This part joins a vacuum pump to its motor, carries both on a base plate and guards the cooling fan between them. Distances run from the bearing plate's seat, positive toward the motor; angles start at the oil box side and run upward.

- Bearing plate: four M6 screws at radius 67 mm, at 45, 135, 225 and 338°, entering 9 mm; centring rim 111.92 mm across, 3 mm long. Its body ends at −13 mm, 58.5 mm from the axis at mid side and 69.5 mm at the corners; on the side away from the oil box a lug reaches 61 mm.
- Below the plate, lugs and an oil screw reach 76 mm under the axis, from 9 mm toward the oil box to 31 mm away from it, back to −5 mm.
- Motor flange at +71 mm: spigot 80 mm, four M6 on a 100 mm circle. Motor 8.5 kg, centre of mass about 120 mm behind the flange.
- Fan: 96 mm across, +36 to +55 mm, fitted from the front; air leaves radially.
- Base plate 80 mm below the axis; M6 screws entering 11 mm.
- Oil box 86 mm to one side.
- No 12 mm test finger may reach the fan.
- 1,500 a year.

The housing has to hold two round fits in line, let air through and stay light, so I cast it in A356 in sand and mill the fits. Walls are 4.5 mm, 3.8 mm where the corners slope in to the drum, and 6.5 mm at the motor. The skin starts squarish, to leave 6 mm for air round the bearing plate (3 mm at its side lug), and runs out to a drum about 130 mm across over the fan.

Air leaves by three rings of slots, each 5 mm wide. They cut right through the skin, so four inner ribs, 10 mm wide and 6 mm deep at the slots, carry the motor across. Its 83 N at 152 mm is 12.6 N·m; over 110 mm between top and bottom ribs that is 115 N on 60 mm², or 2 MPa.

Four posts take the plate's screws. The 112 mm bore inside them centres the plate and lets the fan and a key for the motor's screws pass. Two feet, 18 mm wide, have tapped soles. A notch underneath clears the lugs and oil screw, and leaves at most 9 mm open.

The model, in build123d:

```python
"""Fan housing. Z runs along the shaft's axis toward the motor, with the bearing plate's seat at 84; X points to the oil box and Y up."""

from collections import namedtuple
from math import cos, radians, sin, sqrt
from build123d import *

Holes = namedtuple("Holes", "plane places d depth pitch lead", defaults=[0, 0])
G14, G12, G34 = (13.157, 1.337), (20.955, 1.814), (26.441, 1.814)  # ISO 228 pipe threads: diameter, pitch
TAP_DRILLS = {G14: 11.8, G12: 19, G34: 24.5}


def polar(r, angle, centre=(0, 0)):
    return centre[0] + r * cos(radians(angle)), centre[1] + r * sin(radians(angle))


def corners(dx, dy, centre=(0, 0)):
    return [(centre[0] + i * dx / 2, centre[1] + j * dy / 2) for i, j in ((-1, -1), (1, -1), (1, 1), (-1, 1))]


AXIS_H = 85
DRAFT, STOCK = 1, 2  # of the sand castings
M6_CLEAR = 6.6
M6_SINK_D = 11
LENGTH = 60
EARS = [polar(67, a) for a in (45, 135, 225, 338)]
EAR_TO = 24
SCREW_WAY = Holes(Plane.XY, EARS[3:], M6_SINK_D, LENGTH)  # only its place is used: the post at 338 degrees stands out of the skin
REGISTER_D = 112
HOUSING_FROM, HOUSING_PARTING, HOUSING_SHOULDER, HOUSING_ROUND, MOTOR_Z = 68, 73, 97, 121, 155
HOUSING_R, HOUSING_CORNER_R, DRUM_R, HOUSING_WALL, HOUSING_END_T = 69, 80, 65, 4.5, 6.5
CORNER_FROM_R, CORNER_HALF_ANGLE = 78.5, 6
SQUARISH = (HOUSING_R, CORNER_FROM_R, HOUSING_CORNER_R)
VENTS, VENT_W, VENT_FLOOR_R = (123, 133, 143), 5, 58
FOOT_X, FOOT_W, FOOT_L = 57, 18, 32
BASE_T = 5
SOLE = Plane.XZ.offset(AXIS_H - BASE_T)
FOOT_TAPS = Holes(SOLE, corners(2 * FOOT_X - FOOT_W, 17, (0, HOUSING_PARTING + FOOT_L / 2)), 6, -13, 1)
NOTCH, NOTCH_AT, NOTCH_R, NOTCH_DEPTH = (42, 24), (-11, HOUSING_FROM), 9, 22  # clears the bearing plate's oil jet and lugs
POST_TO, POST_W, POST_SPOT_W = 104, 14, 16
POST_TAPS = Holes(Plane.XY.offset(LENGTH + EAR_TO), EARS, 6, 11, 1)
POST_BORE = Holes(POST_TAPS.plane, [(0, 0)], REGISTER_D, POST_TO - LENGTH - EAR_TO)
SPIGOT_BORE = Holes(Plane.XY.offset(MOTOR_Z), [(0, 0)], 80, -HOUSING_END_T)
MOTOR_BOLTS = Holes(SPIGOT_BORE.plane, [polar(50, a) for a in range(45, 360, 90)], M6_CLEAR, -HOUSING_END_T)
FAN_D = 96


def tap_drill(holes):
    """The drilling under a thread: core size, two pitches deeper."""
    d = TAP_DRILLS.get((holes.d, holes.pitch), holes.d - holes.pitch)
    return Holes(holes.plane, holes.places, d, holes.depth * (1 + 2 * holes.pitch / abs(holes.depth)))


def mouths(frame, holes, above=0):
    """A place over each hole, with Z pointing out of it."""
    return [frame * holes.plane.location * Pos(*p) * Rot(X=180 * (holes.depth > 0)) * Pos(Z=above) for p in holes.places]


def drill(*sets):
    for holes in sets:
        with BuildSketch(holes.plane) as circles, Locations(*holes.places):
            Circle(holes.d / 2)
        extrude(circles.sketch, holes.depth, mode=Mode.SUBTRACT)
        if holes.pitch:
            drill(tap_drill(holes))
        if holes.lead:
            with Locations(*mouths(Pos(), holes, -holes.lead)):
                Cone(holes.d / 2 - holes.lead / sqrt(3), holes.d / 2 + holes.lead / sqrt(3), 2 * holes.lead, mode=Mode.SUBTRACT)


def boss(plane, places, r, height, taper=DRAFT, mode=Mode.ADD):
    """Round bosses with draft, standing on the plane or hanging under it."""
    tip = r - abs(height) * sin(radians(taper))
    with Locations(plane.offset(height / 2)), Locations(*places):
        Cone(*((r, tip) if height > 0 else (tip, r)), abs(height), mode=mode)


def span(xs, ys, r=0, mode=Mode.ADD):
    """A rectangle by its limits."""
    with Locations((sum(xs) / 2, sum(ys) / 2)):
        size = xs[1] - xs[0], ys[1] - ys[0]
        RectangleRounded(*size, r, mode=mode) if r else Rectangle(*size, mode=mode)


def spoke(toward, start, end, width):
    """A round-ended bar on the radius through a point."""
    way = toward.normalized()
    SlotCenterPoint(way * (start + end) / 2, way * end, width)


def bulged_square(radii, less):
    """A square with bulging sides and round corners, by its radii: at mid side, where a corner starts, and at the corner."""
    side, start, corner = (r - less for r in radii)
    with BuildLine(mode=Mode.PRIVATE) as rim:
        for a in range(45, 360, 90):
            ThreePointArc(polar(start, a - CORNER_HALF_ANGLE), polar(corner, a), polar(start, a + CORNER_HALF_ANGLE))
            ThreePointArc(polar(start, a + CORNER_HALF_ANGLE), polar(side, a + 45), polar(start, a + 90 - CORNER_HALF_ANGLE))
    make_face(rim.edges())


def drum(wall, *stations):
    """The fan housing's skin, less a wall: arcs that are squarish at the front and run out to a circle."""
    with BuildPart() as part:
        for z in stations:
            less = wall + abs(z - HOUSING_PARTING) * sin(radians(DRAFT))
            with BuildSketch(Plane.XY.offset(z)):
                bulged_square(SQUARISH if z < HOUSING_ROUND else [DRUM_R] * 3, less)
        loft(ruled=True)
    return part.part


def fan_housing_outside():
    with BuildPart() as part:
        add(drum(0, HOUSING_FROM, HOUSING_PARTING, HOUSING_SHOULDER, HOUSING_ROUND, MOTOR_Z + STOCK))
        with BuildSketch(Plane.XY.offset(HOUSING_PARTING)):
            span((FOOT_X - FOOT_W, FOOT_X), (BASE_T - AXIS_H - STOCK, -35))
            mirror(about=Plane.YZ)
        extrude(amount=FOOT_L, dir=(0, 0, 1), taper=DRAFT)
        boss(Plane.XY.offset(HOUSING_PARTING), SCREW_WAY.places, POST_W / 2 + 0.5, POST_TO - HOUSING_PARTING)
    return part.part


def fan_housing_room(start):
    with BuildPart() as part:
        add(drum(HOUSING_WALL, start, HOUSING_PARTING, HOUSING_SHOULDER, HOUSING_ROUND, MOTOR_Z - HOUSING_END_T))
        fillet(part.edges().group_by(Axis.Z)[-1], 2.5)
        with BuildSketch(POST_TAPS.plane.offset(-STOCK)):  # posts for the bearing plate
            for ear in map(Vector, EARS):
                spoke(ear, REGISTER_D / 2 + 4, HOUSING_CORNER_R, POST_W)
        extrude(amount=POST_BORE.depth + STOCK, mode=Mode.SUBTRACT)
        with BuildSketch(Plane.XY.offset(POST_TO + 6)), PolarLocations(0, 4):  # ribs that bridge the vents
            span((FAN_D / 2 + 4, HOUSING_R), (-5, 5), 2)
        extrude(amount=MOTOR_Z - POST_TO, mode=Mode.SUBTRACT)
    return part.part


with BuildPart() as part:
    add(fan_housing_outside())
    add(fan_housing_room(HOUSING_FROM - 1), mode=Mode.SUBTRACT)
    for face in (SPIGOT_BORE.plane, SOLE):
        split(bisect_by=face, keep=Keep.BOTTOM)
    with BuildSketch(*[Plane.XY.offset(z) for z in VENTS]):
        Circle(HOUSING_CORNER_R)
        Circle(VENT_FLOOR_R, mode=Mode.SUBTRACT)
    extrude(amount=VENT_W, mode=Mode.SUBTRACT)
    with BuildSketch(SOLE), Locations(NOTCH_AT):
        RectangleRounded(*NOTCH, NOTCH_R)
    extrude(amount=-NOTCH_DEPTH, mode=Mode.SUBTRACT)
    with BuildSketch(POST_TAPS.plane):
        for ear in map(Vector, EARS):
            spoke(ear, REGISTER_D / 2 - POST_SPOT_W, ear.length, POST_SPOT_W)
    extrude(amount=-EAR_TO, mode=Mode.SUBTRACT)
    drill(POST_BORE, POST_TAPS, SPIGOT_BORE, MOTOR_BOLTS, FOOT_TAPS)

result = part.part
```
